A toy robot's arm hangs on this hub. Datum: the shoulder's axis, 0.1 outside the gear case's outer face; z inward, in mm.
- Gear case: bearing bore 10.6, from z 0.1 to 6.9.
- Coupling inside the bearing: a shaft 6.98 across with flats 5.38 apart, from z 7 to 0, narrowing toward z 0 by 0.6° a side. It stands on a disc 12.6 across, from z 7 to 9.2, which is shut in the case behind the bearing. Its end takes a 2 x 8 tapping screw from outside, with a head 3.8 across.
- Trunk: a clearance hole 15.2 across, which must not be touched.
- Arm: two halves close round the hub from front and back. They offer a bore of 14.1 out to z −8.1 and, from z −5.9 to −8.1, a slot 12.1 wide and 16.8 across.
- Loads: 30 N outward at the hand, 53 from the axis; 0.06 N m from the servo. The arm turns all round.
- 200,000 a year.

The hand's 30 N at 53 mm bends the hub with 1.6 N m, and the neck in the bearing has to take it. At 10.4 mm outside and 7 mm inside its section modulus is 88 mm³, so the stress is 18 MPa. Acetal bears that and runs well in a plastic bore.

Outside the case the hub grows to 14 mm, which stays 0.6 mm clear of the trunk. Two lugs at its outer end, 12 mm wide and 2 mm thick, lie in the arm's slot: their flat sides pass on the torque, and their faces toward the trunk keep the arm from being pulled off.

The outer end is hollow, with walls of about 2 mm. The screw's head bears on a floor of 2.4 mm at the bottom and draws the hub in until that floor meets the shaft's end and the neck meets the coupling's disc. The tapered flats pass on the torque but don't wedge: they keep 0.01 mm of play a side, which would take about 1 mm more travel to close. At the hand that is some 0.2 mm each way, which does a toy no harm.

The moulding is fed at one lug, where a flat leaves room for the gate's scar.

The model, in FreeCAD:

```python
"""Joint hub."""

import math
import FreeCAD as App
import Part
from FreeCAD import Vector

DRAFT = 0.6
CLEAR_D = 2.3
LEAD_IN = 0.3
GATE_SCAR = 0.5
HUB_D = 14
HUB_L = 8
HUB_WALL = 2
HUB_FLOOR = 2.4
HUB_NECK_D = 10.4
HUB_NECK_L = 7
LUG_T = 2
LUG_R = 8.3
ARM_LUG_W = 12
GATE_FLAT_X = LUG_R - GATE_SCAR  # a flat on one lug leaves room for the gate's scar
SHAFT_D = 7
SHAFT_FLATS = 5.4
Z = Vector(0, 0, 1)


def tan(degrees):
    return math.tan(math.radians(degrees))


def beyond(point, way, size=300):
    """All that lies past a plane."""
    block = Part.makeBox(size, size, size, Vector(-size / 2, -size / 2, 0))
    block.Placement = App.Placement(point, App.Rotation(Z, way))
    return block


def rod(d, start, way, length, draft=0):
    """A cylinder, or a cone that narrows from its start by the draft."""
    if draft:
        return Part.makeCone(d / 2, d / 2 - length * tan(draft), length, start, way)
    return Part.makeCylinder(d / 2, length, start, way)


def flatted(z, grow=0):
    r = SHAFT_D / 2 + grow
    y = SHAFT_FLATS / 2 + grow
    x = math.sqrt(r**2 - y**2)
    return Part.Wire([
        Part.LineSegment(Vector(-x, -y, z), Vector(x, -y, z)).toShape(),
        Part.Arc(Vector(x, -y, z), Vector(r, 0, z), Vector(x, y, z)).toShape(),
        Part.LineSegment(Vector(x, y, z), Vector(-x, y, z)).toShape(),
        Part.Arc(Vector(-x, y, z), Vector(-r, 0, z), Vector(-x, -y, z)).toShape(),
    ])


def lugs(width, z):
    disc = Part.makeCylinder(LUG_R, LUG_T, Vector(0, 0, z))
    return disc.common(Part.makeBox(3 * LUG_R, width, LUG_T, Vector(-1.5 * LUG_R, -width / 2, z)))


# The shoulder's hub: its neck runs in the case, and its lugs lie in the arm; z = 0 is the face between them
hub = rod(HUB_D, Vector(0, 0, -HUB_L), Z, HUB_L, DRAFT)
hub = hub.fuse(lugs(ARM_LUG_W, -HUB_L))
hub = hub.fuse(rod(HUB_NECK_D, Vector(0, 0, 0), Z, HUB_NECK_L, DRAFT)).removeSplitter()
hub = hub.makeChamfer(LEAD_IN, [e for e in hub.Edges if e.CenterOfMass.z > HUB_NECK_L - 0.01])
hub = hub.cut(Part.makeLoft([flatted(HUB_NECK_L), flatted(0, -HUB_NECK_L * tan(DRAFT))], True, True))
hub = hub.cut(rod(HUB_D - 2 * HUB_WALL, Vector(0, 0, -HUB_L), Z, HUB_L - HUB_FLOOR, DRAFT))
hub = hub.cut(rod(CLEAR_D, Vector(0, 0, 0), -Z, HUB_FLOOR))
hub = hub.cut(beyond(Vector(GATE_FLAT_X, 0, -HUB_L), Vector(1, 0, tan(DRAFT))))

result = hub
Part.show(result)
```
